In the shoulder joint of a test-bed robot arm, one ring has to hold two bearings together on the output shaft and also give the shaft seal a surface to run on.

Heights count from the outer face of the upper bearing's inner ring.

- Shaft: aluminium 7075, thread M76 × 1.5 from 2.5 mm up to its end at 11 mm. The arm's first link sits on that end face, so nothing may stand above it.
- Bearing: inner ring 80 mm bore, about 90 mm outside; only this ring may be touched.
- Seal: rubber lip seal for an 89 mm running diameter, 6 mm wide, from 2 to 8 mm.
- Axial load: up to 6 kN, preload included, when the arm snags.
- Turns at 2.4°/s in abrasive dust, indoors.
- It must be possible to set the preload with a hand tool from the link's side.

Yearly need: one.

Seal and thread fix both diameters: M76 × 1.5 inside, 89 mm outside. What remains is material, height and how to turn it.

A lip with dust under it would soon groove aluminium, so the ring is turned from stainless 304, which also doesn't rust under the seal. It is 10 mm high. That leaves 1 mm under the link and carries the seal's full 6 mm with room on both sides.

About 7 mm of its thread engages. At 6 kN the thread shears at under 5 MPa. Nothing in the ring's shape keeps it from working loose as the arm swings to and fro, so its thread gets medium thread locker just before the preload is set. The lower face presses the bearing's inner ring from 80 mm outwards and, at 89 mm, stays inside that ring's edge.

Spanner slots in the outside would cut the seal, so two 2 mm holes, 3 mm deep, go into the top face on an 82.5 mm circle. They leave 2.25 mm of metal on either side. The edges are chamfered 0.4 mm, which takes off the burr but doesn't guide the lip: the chamfer starts at 88.2 mm, and a free lip for 89 mm is some 1 to 2 mm smaller than its shaft. So the seal is slid on over a smooth plastic cone that stands on the ring's top face, 89 mm across at its foot and 84 mm at its tip.

The model, in FreeCAD:

```python
"""Heavy ring nut."""

import FreeCAD as App
import Part
from FreeCAD import Vector

bore = 80
outside = 100
thread = 76
nut_h = 10
land = (bore + outside) // 2 - 1


def ring(inside, outside, z0, z1, edge=0.3):
    """Revolves a half section with chamfered corners about z."""
    r0, r1 = inside / 2, outside / 2
    points = [
        (r0 + edge, z0), (r1 - edge, z0),
        (r1, z0 + edge), (r1, z1 - edge),
        (r1 - edge, z1), (r0 + edge, z1),
        (r0, z1 - edge), (r0, z0 + edge),
    ]
    section = Part.makePolygon([Vector(r, 0, z) for r, z in points + points[:1]])
    return Part.Face(section).revolve(Vector(0, 0, 0), Vector(0, 0, 1), 360)


def drill(x, y, z, d, depth):
    """A drill with its point, going down from z."""
    hole = Part.makeCylinder(d / 2, depth, Vector(x, y, z - depth))
    point = Part.makeCone(0, d / 2, 0.3 * d, Vector(x, y, z - depth - 0.3 * d))
    return hole.fuse(point)


part = ring(thread, land, 0, nut_h, 0.4)
r = (thread + land) / 4
part = part.cut([drill(x, 0, nut_h, 2, 3) for x in (r, -r)])  # pin spanner

result = part
Part.show(result)
```
